A mower's cutting disc has to be joined to its motor's shaft, and this hub does it. The shaft points down. It is 8 mm thick with a flat, 7 mm across, over its last 10 mm, where the flat ends in a step. An M4 thread is tapped into its end.

Taking the shaft's end as zero and up as positive, the plastic disc is 3 mm thick with its upper face at 1.5. It has a 16.1 mm bore and four holes for M4 screws, driven from below, on a 30 mm circle. Fixed screw heads above it reach down to 8.3. The disc turns at 3,000 rpm with up to 0.36 N m, among wet grass, and must run true. Build quantity is 8,000 a year.

A disc at 3,000 rpm must run true, so bore, spigot and flange face are turned. Aluminium 6061-T6 keeps the hub light and takes threads.

The bore is 8.04 mm with a broached flat at 7.04, so it slides onto the shaft with almost no play. At 0.36 N m the flat sees about 16 MPa. The hub is 9.8 mm long, 0.2 mm less than the shaft's flat, so that the washer always stops on the shaft's end. This washer and an M4 screw in the shaft's end keep the hub on. At the flat's own 10 mm they would not surely clamp it against the step: a hub 0.1 mm shorter than the flat lets the washer stop on the shaft's end, and has 0.1 mm of play. A hub longer than the flat is no cure: the screw pulls with some 1.9 kN at 1.5 N m, and the step, 3.5 mm² on one side of the shaft, would press into the hub with over 500 MPa, where 6061-T6 yields at about 275. Instead the hub rests on the washer and is bonded to the shaft with a medium-strength retaining compound, which takes up the play and still lets a puller draw it off.

The flange is 40 mm across, which gives the 30 mm screw circle a wide seat. Its 5 mm thickness holds 1.25 diameters of M4 thread and ends at 6.5, or 1.8 mm below the fixed screw heads. Under it a 16 mm spigot centres the disc over 1.1 mm, below which a chamfer leads it in.

CAD program (build123d, mm):

```python
"""Disc hub, the way up that it is fitted. The shaft's end, the brief's zero, lies at z = 54."""

import math
from build123d import *

DRAFT, FINE_DRAFT = 1, 0.5
DISC_SEAT = 55.5
DISC_PCD = 30
HUB_D, HUB_FLANGE, HUB_FOOT, HUB_TOP = 16, 40, 54, 63.8  # 0.2 shorter than the flat on the shaft, so that the washer stops on the shaft's end; the hub is bonded on


def ring_of(radius, count, start=0, centre=(0, 0)):
    turns = [math.radians(start + 360 * k / count) for k in range(count)]
    return [(centre[0] + radius * math.cos(t), centre[1] + radius * math.sin(t)) for t in turns]


def slope(degrees):
    return math.tan(math.radians(degrees))


def shape(corners, grow=0):
    """A sketch through corners (x, y) or (x, y, radius), offset by grow."""
    if sum(a[0] * b[1] - b[0] * a[1] for a, b in zip(corners, [*corners[1:], corners[0]])) < 0:
        corners = corners[::-1]
    with BuildSketch(mode=Mode.PRIVATE) as sketch:
        Polygon(*[c[:2] for c in corners], align=None)
        for c in corners:
            if len(c) > 2:
                fillet(sketch.vertices().sort_by_distance((c[0], c[1], 0))[0], c[2])
        if grow:
            offset(amount=grow, kind=Kind.INTERSECTION)
    return sketch.face()


def drawn(face, z0, z1, draft=DRAFT):
    """The sketch extruded from z0 to z1, narrowing toward z1 by the draft."""
    way = Vector(0, 0, abs(z1 - z0))
    solid = Solid.extrude_taper(face, way, draft) if draft else Solid.extrude(face, way)
    return Pos(0, 0, z0) * (solid if z1 > z0 else solid.mirror(Plane.XY))


def pad(faces, z0, z1, draft=DRAFT, mode=Mode.ADD):
    add([drawn(f, z0, z1, draft) for f in (faces if isinstance(faces, list) else [faces])], mode=mode)


def pocket(faces, z0, z1, draft=DRAFT):
    pad(faces, z0, z1, draft, Mode.SUBTRACT)


def cone(at, d, z0, z1, draft=FINE_DRAFT):
    """A round boss or core pin of diameter d at z0, narrowing toward z1."""
    base, length = Plane((at[0], at[1], z0), z_dir=(0, 0, z1 - z0)), abs(z1 - z0)
    return Solid.make_cone(d / 2, d / 2 - length * slope(draft), length, base) if draft else Solid.make_cylinder(d / 2, length, base)


def holes(places, d, z0, z1, draft=0):
    add([cone(p, d, z0, z1, draft) for p in places], mode=Mode.SUBTRACT)


def turned(profile, mode=Mode.ADD):
    """Revolves a profile of (radius, z) about z."""
    revolve(Plane.XZ * shape(profile), Axis.Z, mode=mode)


def flatted(d, flat):
    """A round section with one flat toward +x; flat is the size across it."""
    with BuildSketch(mode=Mode.PRIVATE) as sketch:
        Circle(d / 2)
        with Locations((flat, 0)):
            Rectangle(d, d, mode=Mode.SUBTRACT)
    return sketch.face()


HUB_BORE = (8.04, 7.04)
HUB_PROFILE = [(HUB_D / 2 - 0.4, HUB_FOOT), (HUB_D / 2, HUB_FOOT + 0.4), (HUB_D / 2, DISC_SEAT), (HUB_FLANGE / 2, DISC_SEAT), (HUB_FLANGE / 2, DISC_SEAT + 5), (HUB_D / 2, DISC_SEAT + 5), (HUB_D / 2, HUB_TOP - 0.4), (HUB_D / 2 - 0.4, HUB_TOP)]

with BuildPart() as hub:
    turned([(0, HUB_FOOT), *HUB_PROFILE, (0, HUB_TOP)])
    pocket(flatted(*HUB_BORE), HUB_FOOT, HUB_TOP, 0)
    holes(ring_of(DISC_PCD / 2, 4), 4, DISC_SEAT, DISC_SEAT + 5)  # M4

result = hub.part
```
